Under a forklift's cowl, the lift spool of the mast valve slides out of the housing through a wiper. Dirt falling on the wiper's face should be kept off by a shield round it. Heights are from the housing's rear face.

- The wiper sits flush in a round boss of 25 mm, which ends at 6 mm with a 0.6 mm chamfer. A 2 mm plate surrounds the boss.
- The 16 mm spool slides 6 mm each way and must run free.
- Two screw heads on the plate, 12 mm wide and 4.6 mm high, stand 21.7 mm from the spool's axis. They are tightened before the shield goes on.
- Switches begin 20 mm off the face. Their rollers bear on the spool, 30 and 34 mm off the face. The switch at 34 mm is built onto the plate and comes on with it, before the shield.
- The shield is fitted by hand, and meets oil and grease at up to 80 °C.
- 3,000 a year.

Rubber can hold itself on the boss, so the shield needs no other part. I mould it in NBR, which stands oil at 80 °C. Its bore is 24.2 mm, 0.8 mm under the boss, so it is stretched by about 3 % and grips over the 3.4 mm of boss between the plate and the chamfer.

The cup is 10.5 mm high. It stands on the plate and reaches 6.5 mm beyond the wiper, well short of the switches. Round the spool it leaves 4 mm free.

At its foot the wall is 2.2 mm thick. The screw heads come to within 15.7 mm of the axis, and the stretched cup passes them with about 1 mm to spare. A rim 35 mm wide goes round the outer end. It lies above the heads, which end at 6.6 mm, and overlaps them by 1.8 mm, so the cup goes on after the screws. It can't slide past a roller that bears on the spool, and the switch at 34 mm is already there with the plate. In that order the cup can't be fitted. That switch must be screwed to the plate after the cup, and the one at 30 mm must follow the cup too.

CAD program (CadQuery, mm):

```python
"""Dust cup. z = 0 is its foot on the plate, 2 mm off the housing's rear face; z points away from the housing."""

import cadquery as cq

GLAND_BOSS = 25

cup = (
    cq.Workplane("XZ")
    .polyline([(0, 0), (14.3, 0), (14.5, 8), (17.5, 9), (17.5, 10.5), (0, 10.5)])
    .close()
    .revolve(360, (0, 0), (0, 1))
    .faces(">Z")
    .workplane(origin=(0, 0, 10.5))
    .hole(GLAND_BOSS - 0.8)
)

result = cup
```
